Each camera axis of an inspection robot turns through a worm drive. We need its wheel: ratio 60, and it must hold still without current.

Put z = 0 on the worm's axis, with z along the wheel's shaft.
- Worm: hardened steel, single start, module 0.8, pitch diameter 14, axis 31 from the shaft's.
- Shaft: 15 mm, with a flat 0.6 deep from z = 3 to 9.
- Two 6902 bearings, with inner rings at z = -10 and z = 9. The wheel is clamped between them and may touch nothing beyond 19 mm diameter there.
- Housing: a round room of 51, from z = -10 to 9.
- On one of the axes a 4 mm pin in the wheel, 18.5 from the shaft's axis and, seen from +z, 90 degrees anticlockwise from the flat, must hit fixed end stops. These stand between z = -10 and -4.

Torque 1.5 N m, 3 at the peak, at up to 60 degrees a second; 5.3 N m at rest, when somebody walks into the cameras. 240 a year.

Sixty teeth of module 0.8 give a pitch diameter of 48, and with the worm's 14 the centres come to 31. The tip is 49.6, so 0.7 is left to the housing.

Phosphor bronze slides well on a steel worm. At 5.3 N m a tooth takes 5.3 / 0.024 = 220 N, and on a face 6 wide that is about 110 MPa at its root. The teeth are hobbed at the worm's lead angle, atan(0.8/14) = 3.3 degrees, too flat for the load to turn the worm back.

The hub fills the whole 19 mm between the bearings, but touches them only with 19 mm collars. On one side it swells to 27 for an M3 set screw on the shaft's flat at z = 6, which gives the thread 6 mm of metal.

The pin's 4 mm hole goes through the disc at 18.5. Both wheels get it, so there is one part number. Rim, hub and bore are turned in one chucking before hobbing.

The model, in build123d:

```python
"""Worm wheel."""

import functools
import math
from typing import NamedTuple
from build123d import *

MODULE = 0.8
WHEEL_TEETH = 60
WORM_D = 14
WHEEL_FACE = 6
BACKLASH = 0.08
LEAD_ANGLE = math.degrees(math.atan(MODULE / WORM_D))
CAVITY = (-10, 9)
SHAFT_D = 15
SHAFT_SHOULDER = 19
SHAFT_SCREW = 6
STOP_PIN_R = 18.5
PY = (0, 1, 0)
PZ = (0, 0, 1)
NZ = (0, 0, -1)
CUT = Mode.SUBTRACT
SIDES = (1, -1)
PITCH = {3: 0.5, 4: 0.7, 5: 0.8, 6: 1, 8: 1.25}
POINT = 0.3  # depth of a 118 degree drill point, in diameters


def put(at, z=PZ, x=None):
    """A place whose z axis points along z."""
    return Location(Plane(at, x_dir=x, z_dir=z))


def polar(r, degrees):
    return r * math.cos(math.radians(degrees)), r * math.sin(math.radians(degrees))


def outline(points, plane=Plane.XY):
    """A sketch through corners (u, v) or (u, v, radius)."""
    with BuildSketch(plane) as sketch:
        corners = [p[:2] for p in points]
        turning = sum(a[0] * b[1] - a[1] * b[0] for a, b in zip(corners, corners[1:] + corners[:1]))
        Polygon(*(corners if turning > 0 else corners[::-1]), align=None)
        for u, v, radius in (p for p in points if len(p) > 2 and p[2]):
            fillet(sketch.vertices().sort_by_distance((u, v, 0))[0], radius)
    return sketch.sketch


def both_ways(half):
    return -half, half


def broken(steps):
    """The steps (diameter, z) of a turned face; a third number chamfers that corner."""
    points, out = [Vector(s[0] / 2, s[1]) for s in steps], []
    for k, (step, p) in enumerate(zip(steps, points)):
        if len(step) > 2:
            out += [p + (points[(k + way) % len(points)] - p).normalized() * step[2] for way in (-1, 1)]
        else:
            out.append(p)
    return [(round(p.X, 4), round(p.Y, 4)) for p in out]


def turned(steps, mode=Mode.ADD):
    """Revolves a closed run of steps about z."""
    revolve(outline(broken(steps), Plane.XZ), Axis.Z, mode=mode)


class Bore(NamedTuple):
    """A drilled hole, with what is done to it afterwards."""
    at: Vector
    along: Vector
    d: float
    depth: float
    through: bool = True
    tap: float = 0
    ream: float = 0
    finished: float = 0
    sink: float = 0


def on_face(points, along, level):
    """Points (u, v) of the face at that level, u and v being the other two axes in their order."""
    k = [abs(c) for c in along].index(1)
    return [Vector(*p[:k], level, *p[k:2]) for p in points]


def plain(d, points, along, level, depth, through=True):
    return [Bore(p, Vector(along), d, depth, through) for p in on_face(points, along, level)]


def tapped(m, points, along, level, depth, through=False):
    drilled = depth + 2.5 * PITCH[m] * (not through)
    return [b._replace(tap=m, finished=depth) for b in plain(m - PITCH[m], points, along, level, drilled, through)]


def reamed(d, points, along, level, depth, through=True):
    return [b._replace(ream=d, finished=depth) for b in plain(d - 0.2, points, along, level, depth + 0.5 * (not through), through)]


def drill(bores):
    cutters = []
    for b in bores:
        wide, start = (b.tap or b.ream or b.d) / 2, -0.3 if b.sink else -0.01
        side = [(b.sink / 2 - start, start), (wide, b.sink / 2 - wide)] if b.sink else [(wide, start)]
        if b.through:
            side += [(wide, b.depth + 0.01), (0, b.depth + 0.01)]
        else:
            side += [(wide, b.finished), (b.d / 2, b.finished)] * bool(b.finished) + [(b.d / 2, b.depth), (0, b.depth + POINT * b.d)]
        section = Face(Wire.make_polygon([(r, 0, z) for r, z in [(0, start), *side]]))
        cutters.append(put(b.at, b.along) * Solid.revolve(section, 360, Axis.Z))
    add(cutters, mode=CUT)


PRESSURE_ANGLE = math.radians(20)


def half_gap(module, teeth, backlash, r):
    """Half the angle of an involute tooth gap at radius r, in radians."""
    pitch_r, involute = module * teeth / 2, lambda a: math.tan(a) - a
    at_r = math.acos(min(1, pitch_r * math.cos(PRESSURE_ANGLE) / r))
    return (math.pi * module / 2 + backlash) / (2 * pitch_r) - involute(PRESSURE_ANGLE) + involute(at_r)


WHEEL_HUB, WHEEL_TIP = 27, MODULE * (WHEEL_TEETH + 2)
WORM_WHEEL_STEPS = [(SHAFT_D + 0.02, CAVITY[0], 0.3), (SHAFT_SHOULDER, CAVITY[0]), (SHAFT_SHOULDER, -WHEEL_FACE / 2), (WHEEL_TIP, -WHEEL_FACE / 2),
                    (WHEEL_TIP, WHEEL_FACE / 2),
                    (WHEEL_HUB, WHEEL_FACE / 2), (WHEEL_HUB, CAVITY[1] - 0.5), (SHAFT_SHOULDER, CAVITY[1] - 0.5), (SHAFT_SHOULDER, CAVITY[1]),
                    (SHAFT_D + 0.02, CAVITY[1], 0.3)]
WORM_WHEEL_HOLE = tapped(3, [(0, SHAFT_SCREW)], PY, -WHEEL_HUB / 2, (WHEEL_HUB - SHAFT_D) / 2 + 0.3, True)
WHEEL_PIN_HOLE = reamed(4, [(STOP_PIN_R, 0)], NZ, WHEEL_FACE / 2, WHEEL_FACE)


def tooth_gaps(z):
    """The involute gaps of the worm wheel at height z, turned by the helix."""
    pitch_r, half = MODULE * WHEEL_TEETH / 2, functools.partial(half_gap, MODULE, WHEEL_TEETH, BACKLASH)
    middle = math.pi / WHEEL_TEETH + z * math.tan(math.radians(LEAD_ANGLE)) / pitch_r
    flanks = [[Vector(*polar(r, math.degrees(middle + side * half(r))), z) for r in (pitch_r - 1.25 * MODULE, pitch_r, pitch_r + 1.1 * MODULE)]
              for side in SIDES]
    return Wire([Edge.make_three_point_arc(*flanks[0]), Edge.make_line(flanks[0][2], flanks[1][2]), Edge.make_three_point_arc(*flanks[1][::-1]),
                 Edge.make_line(flanks[1][0], flanks[0][0])])


gap = Solid.make_loft([tooth_gaps(z) for z in both_ways(WHEEL_FACE / 2 + 0.2)], ruled=True)
with BuildPart() as wheel:
    turned(WORM_WHEEL_STEPS)
    drill(WORM_WHEEL_HOLE + WHEEL_PIN_HOLE)
    with PolarLocations(0, WHEEL_TEETH):
        add(gap, mode=CUT)

result = wheel.part
```
